- It holds the front of the pins in a six-place power socket on a 600 V motor, and guides the plug.
- Datum: front face of the pin holder behind it, z toward the plug.
- Metal barrel: bore 19.8 mm, mouth at z = 14. The holder and the carrier are both glued into it.
- Holder: six nests, 3.9 mm across, one central and five on radius 6 every 72 degrees from 0. A 2.1 mm hole through its 2 mm plate at radius 7.4, 36 degrees, sets the angle.
- Pins: 2 mm, with 3.5 mm collars whose fronts lie at z = -1 in the middle and z = -2 elsewhere. Their tips reach z = 13.5 in the middle and z = 12.5 elsewhere. They mustn't be drawn out with the plug.
- Plug: nose up to 17 mm across, 11.5 mm deep, with a keyway at 108 degrees. The key must engage before any pin.
- Quantity: 10,000 a year.

Bare pins at 600 V stand inside a metal barrel, so I make the carrier a cup that lines the barrel right to its mouth. Glass-filled, flame-retardant PA6 insulates and stays stiff, and injection moulding gives all the detail in one shot.

The cup is 19.6 mm outside, with a wall of 1.0 to 1.25 mm. Its floor is 2 mm thick and has six 2.1 mm pin holes. Behind each hole a 3.8 mm stub enters the holder's nest, 1 mm long in the middle and 2 mm elsewhere. The stubs stop the pins' collars from coming forward, and they lengthen the path that a leakage current would have to creep. The glue round the cup holds the carrier itself against the plug's pull.

A rib inside the wall runs to z = 14, so the plug is keyed from the very mouth. A 1.8 mm peg at the back sets the angle in the holder. The gate sits on the peg's free end, away from the barrel's bore.

The model, in build123d:

```python
"""Contact carrier."""

import math
from functools import cache
from build123d import *

INSERT_D, INSERT_DEPTH, INSERT_FLOOR, INSERT_WALL, INSERT_BAND = 19.8, 12, 2, 1.2, 3
NEST_D = 3.8
NEST_L = 2
PEG_D = 1.8
PEG_R = 7.4
PEG_ANGLE = 36
PIN_R = 6
PIN_D = 2
EARTH_LEADS_BY = 1


def polar(r, angle):
    return r * math.cos(math.radians(angle)), r * math.sin(math.radians(angle))


def level(z, way=1):
    """A sketch plane across Z; way is the side that it faces."""
    return Plane((0, 0, z), x_dir=(1, 0, 0), z_dir=(0, 0, way))


def half_section(*points):
    """Radii and heights, to be revolved about Z."""
    with BuildSketch(Plane.XZ) as s:
        Polygon(*points, align=None)
    return s.sketch


PIN_PLACES = [(0, 0), *(polar(PIN_R, 72 * k) for k in range(5))]
PIN_SEATS = [EARTH_LEADS_BY - NEST_L] + [-NEST_L] * 5  # the front of each collar; the earth pin, in the middle, stands further forward
INSERT_R = (INSERT_D - 0.2) / 2


@cache
def make_contact_carrier():
    """A cup that lines the barrel. Its stubs nest in the holder, lengthen the creepage path, and keep the pins from being drawn out."""
    top, r = INSERT_FLOOR + INSERT_DEPTH, INSERT_R
    with BuildPart() as p:
        revolve(half_section((0, 0), (r - 0.3, 0), (r, 0.3), (r, INSERT_BAND), (r - 0.1, top), (r - INSERT_WALL + 0.1, top), (r - INSERT_WALL - 0.05, INSERT_FLOOR + 0.5), (r - INSERT_WALL - 0.55, INSERT_FLOOR), (0, INSERT_FLOOR)), Axis.Z)
        with BuildSketch(level(INSERT_FLOOR)):  # keys the plug from the mouth on
            with PolarLocations(r - INSERT_WALL, 1, 108):
                Rectangle(1.6, 1.6)
        extrude(amount=INSERT_DEPTH, taper=0.6)
        for xy, seat in zip(PIN_PLACES, PIN_SEATS):
            with Locations(xy):
                Cone(NEST_D / 2 - 0.03, NEST_D / 2, -seat, align=(Align.CENTER, Align.CENTER, Align.MAX))
        with Locations(polar(PEG_R, PEG_ANGLE)):  # a peg through the holder, with the gate on its free end
            Cone(PEG_D / 2 - 0.05, PEG_D / 2, NEST_L, align=(Align.CENTER, Align.CENTER, Align.MAX))
        with Locations(*PIN_PLACES):
            Hole(PIN_D / 2 + 0.05)
    return p.part


result = make_contact_carrier()
```
